Carry a frameless motor's rotor on an 8 mm shaft. Start x at the front face of the shaft's ball bearing, whose inner ring is 12.5 mm across.

The rotor is a ring of 40 mm bore, to sit from x = 8 to 22. The shaft is 8 mm as far as x = 21, with a 2 mm key, 10 mm long, centred at x = 12 and standing 0.8 mm proud. An M6 nut and a 12 mm washer beyond it clamp everything back against the bearing's inner ring.

The bearing's circlip lies at x = 0 to 1 and comes within 7.3 mm of the axis. The fixed housing reaches x = 3, and the windings begin at radius 26.8. Torque is 0.75 N·m, 2.1 at peak, at 1,750 rpm, in dry air. 60 pieces a year.

The hub has two jobs: hold the rotor true, and pass the nut's clamp to the bearing. A 12.4 mm nose reaches through the circlip and touches only the inner ring. The far end finishes at x = 22, 1 mm past the shaft's shoulder, so the washer presses on the hub and not on the shaft.

A flange 44 mm across, x = 5 to 8, stops the rotor at its place and runs 2 mm clear of the housing. The seat is 39.95 mm, which leaves a thin, even film of glue. At 2.1 N·m the film hardly works: 105 N over some 1,700 mm².

The key is loaded most. 2.1 N·m at 4 mm radius is 525 N, about 82 MPa on its straight flank; 6061-T6 takes that. Seat and bore are turned in one chucking, so the rotor runs concentric, and the keyway is broached afterwards. Inside a dry housing it needs no coating.

CAD program (CadQuery, mm):

```python
"""Rotor hub. The bearing's front face, x = 0 in the brief, lies at x = 249 here."""

import cadquery as cq

EDGE = 0.5  # lead-in chamfers
JOURNAL_D = 8
FORE_BEARING = (22, 7, 12.5)
FORE_BEARING_X = 242
STATOR_X = 259
ROTOR_BORE = 40
ROTOR_OVER = 2
BOND = 0.05
HUB_X, HUB_FLANGE_X, HUB_FLANGE_R, HUB_NOSE_R, HUB_END = FORE_BEARING_X + FORE_BEARING[1], 254, 22, 6.2, 271
SHAFT_KEY = (10, 2)
KEYWAY = 1
HUB_OUTSIDE = [(HUB_X, HUB_NOSE_R), (HUB_FLANGE_X, HUB_NOSE_R), (HUB_FLANGE_X, HUB_FLANGE_R), (STATOR_X - ROTOR_OVER, HUB_FLANGE_R), (STATOR_X - ROTOR_OVER, (ROTOR_BORE - BOND) / 2),
               (HUB_END - EDGE, (ROTOR_BORE - BOND) / 2), (HUB_END, ROTOR_BORE / 2 - EDGE)]
HUB_BORE = JOURNAL_D + 0.02
KEYWAY_W = SHAFT_KEY[1] + 0.04


hub = (
    cq.Workplane("XY")
    .polyline([*HUB_OUTSIDE, (HUB_END, HUB_BORE / 2), (HUB_X, HUB_BORE / 2)])
    .close()
    .revolve(360, (0, 0, 0), (1, 0, 0))
)

# keyway, DIN 6885
keyway = cq.Workplane("XY", origin=(HUB_X, 0, 0)).box(
    HUB_END - HUB_X, JOURNAL_D / 2 + KEYWAY, KEYWAY_W, centered=(False, False, True)
)

result = hub.cut(keyway)
```
